80,000 wheels a year, four for each tracked pool robot. A rear wheel takes its torque from a small gear and pulls a rubber belt; a front wheel follows the belt and drives a brush through such a gear. All run flooded in sandy water.

Datum: the axle and the side frame's outer face, outward positive.
- Bush: 30 mm thick at its shoulder, narrowing outward by 0.6° a side. Shoulder at 1.5 mm, retaining disc at 30 mm.
- Gear: module 2, 14 teeth, 20°, profile shift up to 0.25, centre 61 mm from the axle, from 2 to 11.6 mm. It must run inside the wheel.
- Belt: from 2 to 43 mm, its inner face at 80.3 mm radius. Inner teeth 5.3 mm high, 7 mm wide at the root, 42 to a turn, from 16.8 to 33.4 mm.
- Cap: a spigot of 71.4 mm radius, and three hooks, 10 mm wide, that grip inward on an edge of 30 mm radius, 13.2 mm out.

Torque 4.3 N·m, peak 9. Weight on it 55 N.

The gear runs inside the wheel at 61 mm, so the ring needs 14 + 61 = 75 teeth at module 2. I mould the ring gear into the inner side and the belt's teeth round the outer side, with a 3 mm web between them. One piece then carries the whole torque.

Acetal hardly swells in water, so the gear and the bore keep their size, and it slides well on a wet bush. Injection moulding gives both sets of teeth at once.

The inner rim carries the belt at 80.3 mm radius. Beyond it, 42 teeth stand on a 2.8 mm drum. If one tooth took the peak alone, 9/0.0776 = 116 N would bend its 4.25 mm root to about 7 MPa.

Six windows in the web begin at 30 mm radius and give the cap's hooks their edge. The 14 mm spokes between them have ribs. The bore follows the bush's taper with 0.3 mm of play, and the hub has 0.3 mm at each end.

The model, in CadQuery:

```python
"""Wheel. The axle is the z axis, with z outward; the side frame's outer face lies at z = 154."""

import math
import cadquery as cq

DRAFT = 0.6
WALL = 2.8
TRACK_IN = 156
WHEEL_R = 80.3
WHEEL_TEETH = 42
WEB_Z, WEB_T, DRUM_END, DRUM_R = 167.2, 3, 188, 74.6
SPOKES, SPOKE_W, WINDOW_R = 6, 14, (30, 60)
STUB_END = 184
BUSH_D = 30
BUSH_FLANGE = 1.5
HUB_D = 37
HOOK_TURN = -24
MODULE = 2
RING_TEETH = 75
SHIFT = 0.25
BACKLASH = 0.3
FRAME_OUT = 154


def polar(radius, angle):
    return radius * math.cos(math.radians(angle)), radius * math.sin(math.radians(angle))


def lean(height, angle=DRAFT):
    return abs(height) * math.tan(math.radians(angle))


def level(z):
    return cq.Workplane("XY", origin=(0, 0, z))


def gear(plane, teeth, tip, root, play, shift=SHIFT):
    """An involute outline with a tooth toward +x; play widens the tooth at the pitch circle."""
    pressure, pitch = math.radians(20), MODULE * teeth / 2
    base = pitch * math.cos(pressure)

    def involute(r):
        a = math.acos(min(base / r, 1))
        return math.tan(a) - a

    def half(r):
        thickness = MODULE * (math.pi / 2 + 2 * shift * math.tan(pressure)) + play
        return math.degrees(thickness / (2 * pitch) + involute(pitch) - involute(r))

    middle = (root + tip) / 2
    wire = plane.moveTo(*polar(root, -half(root)))
    for k in range(teeth):
        at = k * 360 / teeth
        wire = (
            wire.threePointArc(polar(middle, at - half(middle)), polar(tip, at - half(tip)))
            .lineTo(*polar(tip, at + half(tip)))
            .threePointArc(polar(middle, at + half(middle)), polar(root, at + half(root)))
        )
        if k < teeth - 1:
            wire = wire.lineTo(*polar(root, at + 360 / teeth - half(root)))
    return wire.close()


def wheel_windows():
    inner, outer = WINDOW_R
    spokes = (
        level(WEB_Z)
        .polarArray((inner + outer) / 2, HOOK_TURN + 180 / SPOKES, 360, SPOKES)
        .rect(outer - inner + 4, SPOKE_W)
        .extrude(WEB_T)
    )
    return level(WEB_Z).circle(outer).circle(inner).extrude(WEB_T).cut(spokes)


web_top, hub_in, hub_out, bore = WEB_Z + WEB_T, FRAME_OUT + BUSH_FLANGE + 0.3, STUB_END - 0.3, BUSH_D / 2 + 0.15
pitch = MODULE * RING_TEETH / 2

wheel = (
    cq.Workplane("XZ")
    .polyline([
        (bore + 0.5, hub_in),
        (HUB_D / 2, hub_in),
        (HUB_D / 2 + lean(WEB_Z - hub_in), WEB_Z),
        (pitch - 3, WEB_Z),
        (pitch - 3, TRACK_IN),
        (WHEEL_R - lean(web_top - TRACK_IN), TRACK_IN),
        (WHEEL_R, web_top),
        (DRUM_R, web_top),
        (DRUM_R - lean(DRUM_END - web_top), DRUM_END),
        (DRUM_R - WALL + lean(DRUM_END - web_top), DRUM_END),
        (DRUM_R - WALL, web_top),
        (HUB_D / 2, web_top),
        (HUB_D / 2 - lean(hub_out - web_top), hub_out),
        (bore - lean(hub_out - hub_in), hub_out),
        (bore, hub_in + 0.5),
    ])
    .close()
    .revolve(360, (0, 0, 0), (0, 1, 0))
)

# ring gear
ring = (
    gear(level(TRACK_IN), RING_TEETH, pitch + MODULE * (SHIFT + 1.2), pitch + MODULE * (SHIFT - 0.9), BACKLASH / 2)
    .extrude(WEB_Z - TRACK_IN, taper=DRAFT)
    .cut(level(hub_in).circle(WINDOW_R[1]).extrude(WEB_Z - hub_in))
)
wheel = wheel.cut(ring)

# teeth that pull the track
tooth = (
    level(web_top)
    .polyline([(DRUM_R - 1, -2.2), (WHEEL_R - 0.05, -1.7), (WHEEL_R - 0.05, 1.7), (DRUM_R - 1, 2.2)])
    .close()
    .extrude(DRUM_END - web_top, taper=DRAFT)
    .val()
)
teeth = (
    cq.Workplane("XY")
    .polarArray(0, 180 / WHEEL_TEETH, 360, WHEEL_TEETH)
    .eachpoint(lambda loc: tooth.moved(loc))
)
wheel = wheel.union(teeth)

rib_start, rib_end = HUB_D / 2 - 1, DRUM_R - 2
ribs = (
    level(web_top)
    .polarArray((rib_start + rib_end) / 2, HOOK_TURN + 180 / SPOKES, 360, SPOKES)
    .rect(rib_end - rib_start, 2.4)
    .extrude(hub_out - 2 - web_top, taper=DRAFT)
)
wheel = wheel.union(ribs).cut(wheel_windows())

result = wheel
```
